Inside a wafer aligner, a motor-driven slide is built on a shelf, which is then lowered onto four posts. Positions are x, y in mm: x from the ball screw's axis, y from the front block's front face.
- Posts below: (-59, 5.5), (29.5, 17), (-42, 174), (29.5, 174). Spigots 7 mm, 1.8 mm long, with M3 threads.
- Front block, foot 69 x 10: M4 threads at (±28, 5). The guide rods align it.
- Rear block, foot 69 x 13: M4 threads at (±28, 141.5), holes for 3 mm dowels at (±20, 141.5).
- Motor plate, foot 44 x 8: M4 threads at (±8, 194), dowel holes at (±17, 194).
- M3 screws: sensors, from above, at x -44.5, y 56, 64, 114, 122; cable arm, from below, at (15, 100), (29, 100).
- A stalled motor pushes the carriage against the front stop with 735 N. The screw lies 27 mm above the shelf.
- A moving ribbon cable passes right of x = 42.
- Yearly need: 300.

Rear block and motor must line up on one flat face, and that face must not bend when the motor stalls. One 10 mm plate of 6061 aluminium, milled, does both.

At stall the screw pushes on the rear block, 32 mm above the plate's middle. That gives 735 x 32 = 23,500 N mm. In the row of that block's holes 60 mm of width is left, so the stress is 23,500 / (60 x 10² / 6) = 24 MPa, about a tenth of the yield strength.

Rear block and motor plate each get two pressed dowels. The front block gets none, because a second fixed position would fight the rods.

The blocks' M4 screws come from below, with their heads in counterbores 4.5 mm deep. Four H7 seats in the underside take the posts' spigots.

The plate is 82 mm wide. Only the front left post stands outside that, so a small ear reaches out to it. The ear's inner corner has a 3.5 mm radius for the cutter.

The part in OpenSCAD (millimetres):

```openscad
// Shelf. Its underside lies on z = 0, the ball screw's axis over x = 0, and the front block's front face on y = -86.

$fn = 96;

CLEARANCE_M3 = 3.4;
CLEARANCE_M4 = 4.5;
COUNTERBORE_M4 = 8;
DOWEL_D = 3;
PRESS_FIT = 0.02;
DOWEL_PRESS_D = DOWEL_D - PRESS_FIT;
// a small seat is reamed, after a drill that runs on past its end
SEAT_REAM_STOCK = 0.2;
REAM_RUN_OUT = 0.6;
EDGE_BREAK = 0.3;
CORNER_R = 3.5;
SHORT_POSTS = [[-59, -80.5], [29.5, -69], [-42, 88], [29.5, 88]];
SHORT_SPIGOT_D = 7;
SPIGOT_SEAT = 2;
SHELF_T = 10;
SHELF_LEFT = -47.5;
SHELF_FRONT = -86;
EAR_LEFT = -64;
EAR_REAR = -70;
SHELF_REAR = 115;
SHELF_SINK = 4.5;
SLIDE_RANGE = [-2.5, 27.5];  // between the hard stops
BLOCK_W = 69;
FRONT_BLOCK_T = 10;
BLOCK_SCREW_X = 28;
STOP_OUT = 9;
STOP_L = 50;
REAR_BLOCK_Y = 49;
REAR_BLOCK_T = 13;
REAR_BLOCK_DOWEL_X = 20;
CARRIAGE_FRONT = SHELF_FRONT - STOP_OUT + STOP_L - SLIDE_RANGE[0];
MOTOR_PLATE_Y = 104;  // both shafts end 7 deep in the coupling, short of its slits
MOTOR_PLATE_T = 8;
MOTOR_PLATE_SCREW_X = 8;
MOTOR_PLATE_DOWEL_X = 17;
SLOT_SENSOR_T = 6;
HOME_X = -44.5;
OVERTRAVEL = 1;
FOOT_SCREWS_Y = [11, 19];
FLAG_L = 30;
HOME_Y = CARRIAGE_FRONT + SLIDE_RANGE[0] + OVERTRAVEL + SLOT_SENSOR_T / 2;
LIMIT_Y = CARRIAGE_FRONT + FLAG_L + SLIDE_RANGE[1] - OVERTRAVEL + SLOT_SENSOR_T / 2;
RIBBON_FOOT_Y = 14;  // of the cable arm's screws
RIBBON_ARM_SCREWS_X = [15, 29];

SIDES = [-1, 1];
eps = 0.01;

BLOCK_SCREWS = [for (y = [SHELF_FRONT + FRONT_BLOCK_T / 2, REAR_BLOCK_Y + REAR_BLOCK_T / 2], side = SIDES)
    [side * BLOCK_SCREW_X, y]];
MOTOR_PLATE_SCREWS = [for (side = SIDES) [side * MOTOR_PLATE_SCREW_X, MOTOR_PLATE_Y + MOTOR_PLATE_T / 2]];
SHELF_DOWELS = [for (p = [[REAR_BLOCK_DOWEL_X, REAR_BLOCK_Y + REAR_BLOCK_T / 2],
                          [MOTOR_PLATE_DOWEL_X, MOTOR_PLATE_Y + MOTOR_PLATE_T / 2]], side = SIDES)
    [side * p[0], p[1]]];
FOOT_SCREWS = [for (foot = [HOME_Y, LIMIT_Y], y = FOOT_SCREWS_Y) [HOME_X, foot + y]];
RIBBON_ARM_SCREWS = [for (x = RIBBON_ARM_SCREWS_X) [x, RIBBON_FOOT_Y]];

// Holes into the underside, right through unless a depth is given.
module drilled(points, d, depth = SHELF_T + eps) {
    for (p = points)
        translate([p[0], p[1], -eps])
            cylinder(d = d, h = depth + eps);
}

module counterbored(points) {
    drilled(points, CLEARANCE_M4);
    drilled(points, COUNTERBORE_M4, SHELF_SINK);
}

module post_seats(points, d) {
    drilled(points, d, SPIGOT_SEAT);  // H7
    drilled(points, d - SEAT_REAM_STOCK, SPIGOT_SEAT + REAM_RUN_OUT);
}

// A block with the edges of its lowest and highest face broken.
module plate() {
    w = BLOCK_W / 2 - EAR_LEFT;
    l = SHELF_REAR - SHELF_FRONT;
    translate([EAR_LEFT, SHELF_FRONT, 0])
        hull() {
            translate([EDGE_BREAK, EDGE_BREAK, 0])
                cube([w - 2 * EDGE_BREAK, l - 2 * EDGE_BREAK, SHELF_T]);
            translate([0, 0, EDGE_BREAK])
                cube([w, l, SHELF_T - 2 * EDGE_BREAK]);
        }
}

// Spreads a round tool from the inner corner out past the left and rear edges.
module sweep_notch() {
    hull()
        for (x = [SHELF_LEFT - CORNER_R, EAR_LEFT - 20], y = [EAR_REAR + CORNER_R, SHELF_REAR + 20])
            translate([x, y, 0])
                children();
}

// The space behind the ear, with its edge breaks.
module notch() {
    flare_r = CORNER_R + EDGE_BREAK + eps;
    sweep_notch()
        translate([0, 0, -eps])
            cylinder(r = CORNER_R, h = SHELF_T + 2 * eps);
    sweep_notch()
        translate([0, 0, -eps])
            cylinder(r1 = flare_r, r2 = 0, h = flare_r);
    sweep_notch()
        translate([0, 0, SHELF_T + eps - flare_r])
            cylinder(r1 = 0, r2 = flare_r, h = flare_r);
}

module shelf() {
    difference() {
        plate();
        notch();
        drilled(SHORT_POSTS, CLEARANCE_M3);
        post_seats(SHORT_POSTS, SHORT_SPIGOT_D);
        counterbored(concat(BLOCK_SCREWS, MOTOR_PLATE_SCREWS));
        drilled(concat(FOOT_SCREWS, RIBBON_ARM_SCREWS), 3);  // M3
        drilled(SHELF_DOWELS, DOWEL_PRESS_D);
    }
}

shelf();
```
